- Job: cover and support the joint where a metal pin enters the end of a soft sensing fibre.
- From the fibre's end face, taken as datum: the fibre is 1 mm in diameter and straight for 2.5 mm back. The pin is 0.4 mm in diameter and reaches 2.5 mm in and 2.5 mm out.
- Two fine wires, together 0.4 mm across, are soldered to the pin's outer end. They must be insulated there.
- One of the two joints is later bedded in silicone adhesive, and the other only touches it; keep within 2 mm diameter so that the adhesive can close round it.
- It has to slide onto the wires before soldering, and over the joint afterwards.
- Two per product, 100 a year.

The sleeve should squeeze the fibre onto the pin and still slide freely over the wires. Silicone tube of 1.6 mm outside and 0.8 mm bore does both. It stretches by a quarter over the 1 mm fibre, and leaves 0.2 mm round the bare pin, which adhesive can fill. Silicone also bonds to the adhesive outside, and insulates.

The length is 5.5 mm: 2.5 over the fibre, 2.5 over the free half of the pin, and 0.5 beyond, to cover the end of the soldered joint. Stretched over the fibre, the outside grows to about 1.7 mm, within the 2 mm limit.

A plain cut from bought tube is all it needs. Both ends are the same, so it can go on either way round.

CAD program (CadQuery, mm):

```python
"""Contact sleeve."""

import cadquery as cq

TAIL_END = 2.5  # the fibre's straight end, round the inner half of the pin
SLEEVE, SLEEVE_BORE, SLEEVE_LENGTH = 1.6, 0.8, 5.5  # stretched over the fibre's end, it grips the pin and covers the soldered joint

# The drop of adhesive that shuts its mouth round the wires isn't drawn
result = (
    cq.Workplane("XY")
    .workplane(offset=-TAIL_END)
    .circle(SLEEVE / 2)
    .circle(SLEEVE_BORE / 2)
    .extrude(SLEEVE_LENGTH)
)
```
